Shut the open side of a plug-in surge protector cartridge for good, and keep its parts in place. X is up from the cartridge's middle, Y forward with its back at 18, Z outward from the mid-plane (mm).

- Case: recess X ±20.4, Y 18.8 to 63.8 (62.1 at the corners), ledge at Z 7.7, rim at Z 8.9. Finish flush; the next cartridge is 0.2 away.
- Blades: tops at Z 1.5, in rear-wall slots 5.4 wide at X ±13.5, Y 18 to 19.2, open to the rim.
- Posts: 2.4 diameter, ending at Z 7.5. At X 6, Y 21.6 a lever's hub turns, top at Z 5. At X −17.4, Y 54 a spring loop, top at Z 4.85, pulls 6 N.
- Partition: two stays end at Z 7.7 and need holding down.
- Gas vent: a notch through the rear wall at X −6 to −1, from Z 6.5 to the rim. It must stay open below the lid.

The lever reaches Z 7.5. Live parts at 600 V DC, V-0, condensation. We need 200,000 a year.

Since nobody opens the cartridge again, the lid is welded in ultrasonically and needs no screws or snaps. It is injection moulded in PA6-GF30 V0, which is self-extinguishing.

The plate is 1.2 mm thick, the depth of the recess. Around its outer 0.7 mm runs a bead that overlaps the recess by 0.2 mm and melts into the rim. The 0.5 mm below it has 0.1 mm of clearance and centres the lid first. The ledge stops it flush, and the plate then bears on the partition's stays. Below the plate the gas vent stays open, 5 mm wide and 1.2 mm high.

Two tongues, 5.2 mm wide, fill the slots in the rear wall and end 0.05 mm above the blades, so these can't lift out. A 1 mm rib stiffens each tongue.

Two sleeves with a 2.6 mm bore go over the posts. The spring's steady 6 N would make a post with a free end lean. The sleeves end 0.2 mm above hub and spring loop, which keeps both down and lets the lever turn.

The model, in build123d:

```python
"""Lid. Steadies both posts and holds the blades down"""

from build123d import *

POLE = 18
DEPTH = 65
HALF = POLE / 2
DRAFT = 0.5
PLAY = 0.2
POCKET_X = 22.6
POCKET_Y = 18
CORNER_R = 1
BLADE_X = 13.5
BLADE_Z = 1
BLADE_T = 1
NECK_W = 5
CASE_X, CASE_Z, BOW = POCKET_X - PLAY, HALF - 0.1, 2
SKIN = 1.2
END_WALL = 2.4
NOSE_WALL = 1.6
LID_SEAT = 0.4
SHEAR = 0.2
SHEAR_DEEP = 0.7
ROOM_Z = CASE_Z - SKIN
DECK_Z = BLADE_Z - BLADE_T / 2
PIVOT = (6, 21.6)
POST_D = 2.4
HUB_D = 4.3
HUB_TOP = 5
HOOKS_X = (-17.4, 17.5)
SPRING_Y = 54
SPRING_Z = 4.6
SPRING_WIRE = 0.5
LOOP_Z = SPRING_Z - SPRING_WIRE / 2
ANCHOR = (HOOKS_X[0], SPRING_Y)
CUT = Mode.SUBTRACT


def level(z):
    return Plane.XY.offset(z)


def patch(x0, x1, y0, y1, mode=Mode.ADD):
    """A rectangle by its edges, in the open sketch."""
    with Locations(((x0 + x1) / 2, (y0 + y1) / 2)):
        Rectangle(abs(x1 - x0), abs(y1 - y0), mode=mode)


def case_outline(rear=0, end=0, nose=0):
    """The cartridge's side with its bowed front, set in by so much at each edge."""
    with BuildSketch() as outline:
        with BuildLine():
            corner = DEPTH - BOW - nose
            Polyline((-CASE_X, corner), (-CASE_X, 0), (CASE_X, 0), (CASE_X, corner))
            ThreePointArc((CASE_X, corner), (0, DEPTH - nose), (-CASE_X, corner))
        make_face()
        patch(end - CASE_X, CASE_X - end, POCKET_Y + rear, DEPTH + 1, Mode.INTERSECT)
        fillet(outline.vertices(), CORNER_R)
    return outline.sketch


def lid_outline(over=0):
    seat = LID_SEAT + over
    return case_outline(SKIN - seat, END_WALL - seat, NOSE_WALL - seat)


with BuildPart() as lid:
    # shear joint, drawn as moulded: a lead-in centres the lid, the bead melts into the case's rim, the seat stops it flush
    for over, deep in ((-PLAY / 2, SKIN), (SHEAR, SHEAR_DEEP)):
        with BuildSketch(level(CASE_Z)):
            add(lid_outline(over))
        extrude(amount=-deep)
    with BuildSketch(level(CASE_Z)), Locations((0, POCKET_Y + SKIN / 2)), GridLocations(2 * BLADE_X, 0, 2, 1):
        Rectangle(NECK_W + PLAY, SKIN)
        Rectangle(1, 1.5 * SKIN, align=(Align.CENTER, Align.MIN))
    extrude(amount=DECK_Z + BLADE_T + 0.05 - CASE_Z, taper=DRAFT)
    for post, low in ((PIVOT, HUB_TOP), (ANCHOR, LOOP_Z + SPRING_WIRE)):
        with BuildSketch(level(ROOM_Z)), Locations(post):
            Circle(HUB_D / 2)
            Circle(POST_D / 2 + 0.1, mode=CUT)
        extrude(amount=low + PLAY - ROOM_Z)

result = lid.part
```
